Hinge pins join the hydraulic cylinders of a crawler to its frames, one at each end of a cylinder; 400 are needed a year.

- The pin passes two lugs, each 12 mm thick with a reamed 20 mm hole and 29 mm between them.
- Between the lugs sits the cylinder's eye, 26 mm wide, bored 20.5 mm. It rocks by up to 1.2 degrees.
- Load across the pin: 31.4 kN when the cylinder pushes, 23.6 kN when it pulls.
- It stands upright, in mud and rain, and must come out with hand tools from above or below.
- In place, it may stand out 8 mm beyond the lugs at each end. At the cylinder's base a gusset lies 46 mm above the upper lug; below, the way is free.

Bending decides the steel. The lugs' middles are 41 mm apart and the eye spreads its load over 26, so the moment is 31.4 kN x 7 mm = 220 Nm. On 19.95 mm that makes 282 MPa. S355 would have only about a fifth in reserve, and the rocking eye shifts the load towards one edge, so I take 42CrMo4, quenched and tempered, which yields at about 750 MPa in this size.

The pin is plain, without a head: turned from bar and blackened, which adds only about a micron to the fit. Blackening hardly keeps rust off, so the pin goes in greased; dry, it could seize in the lugs. A circlip at each end holds it, so at the rod's end it can be driven out either way. At the cylinder's base it comes out downward only, since the gusset leaves less room than the pin is long. The grooves are 19 mm in diameter and 1.3 mm wide for standard 20 mm rings.

The lugs and their gap make 53 mm. The grooves' inner edges stand 54 apart, which leaves 1 mm for weld tolerance. With 3 mm of metal outside each groove the pin is 62.6 mm long, and 1 mm chamfers lead it in.

The part in CadQuery (millimetres):

```python
"""Pin."""

import cadquery as cq

SIDES = (1, -1)  # upper end, lower end
PIN_D = 20
PIN_FIT = 0.05
PIN_END = 3
CLIP_D = 19
CLIP_GROOVE = 1.3
EYE_W = 26
EYE_PLAY = 3
LUG_T = 12
LUG_GAP = EYE_W + EYE_PLAY
PIN_GRIP = LUG_GAP + 2 * LUG_T + 1
PIN_L = PIN_GRIP + 2 * (CLIP_GROOVE + PIN_END)

r = (PIN_D - PIN_FIT) / 2
pin = cq.Workplane("XY").cylinder(PIN_L, r).faces("|Z").edges().chamfer(1)

groove = (
    cq.Workplane("XY")
    .workplane(offset=-CLIP_GROOVE / 2)
    .circle(PIN_D)
    .circle(CLIP_D / 2)
    .extrude(CLIP_GROOVE)
)
for s in SIDES:
    pin = pin.cut(groove.translate((0, 0, s * (PIN_GRIP + CLIP_GROOVE) / 2)))

result = pin
```
